A bundle of fine wires, about 4 mm thick, leaves a round drive board and dives into the hollow shaft at its centre. The joint twists the bundle by up to 170° each way. We need something to anchor it with a cable tie, so that no movement reaches the plugs.

Datum: the board's centre. Two M3 threaded posts stand at (−16, ±27.7), with their tops 8 mm above the board. Tall capacitors crowd the line between the posts. The tie should sit near (−22, 0), with the bundle running along x toward the centre.

Allow a 20 N tug toward the centre. A cover closes over the assembly, so keep it low. Each station uses 14: order 700 a year.

A flat piece is enough here: it lies on the two posts and needs no bend. I laser cut it from 1.5 mm 5052-H32 aluminium and deburr it, because wires rest on its edges.

The bar between the posts is only 4 mm wide, to pass the capacitors, and swells to 7 mm eyes round the 3.4 mm screw holes. Past the bar the bundle dives into the shaft at about 45°, so a 20 N tug pulls the bar at mid-span with 14.1 N toward the shaft and 14.1 N down toward the board. With both eyes screwed down, each pull bends it by 14.1 × 55.4 / 8 = 98 N mm. That is 24 MPa across the 4 mm width and 65 MPa through the 1.5 mm thickness, about 90 MPa together. In temper H32 the alloy yields at about 160 MPa or more, so it bears that; soft sheet would not.

From the middle a tongue 4 mm wide points away from the shaft. The tie wraps round tongue and bundle together. A crosshead 8 mm wide ends the tongue, so the tie cannot slide off it. Its corners have 0.8 mm radii.

CAD program (OpenSCAD, mm):

```openscad
// Wire retainer. The origin lies over the board's centre, level with the tops of the posts; z points away from the board.

$fn = 96;

CLEAR_3 = 3.4;
POST_PCD = 64;
RETAINER_T = 1.5;
FILLET_R = 0.8;
eps = 0.01;

POSTS = [for (k = [0:2]) POST_PCD / 2 * [cos(120 * k), sin(120 * k)]];

x = POSTS[1][0];
y = POSTS[1][1];

module outline() {
    translate([x, 0])  // slim between its eyes, to pass the board's capacitors
        square([4, 2 * y], center = true);
    for (i = [1, 2])
        translate(POSTS[i]) circle(r = 3.5);
    translate([x - 5, 0])  // tongue for the cable tie
        square([10, 4], center = true);
    translate([x - 9.5, 0])
        square([3, 8], center = true);
}

// rounds inner corners, then outer ones
module rounded(r) {
    offset(r = r) offset(delta = -r)
        offset(r = -r) offset(delta = r)
            children();
}

difference() {
    linear_extrude(height = RETAINER_T)
        rounded(FILLET_R) outline();
    for (i = [1, 2])
        translate([POSTS[i][0], POSTS[i][1], -eps])
            cylinder(d = CLEAR_3, h = RETAINER_T + 2 * eps);
}
```
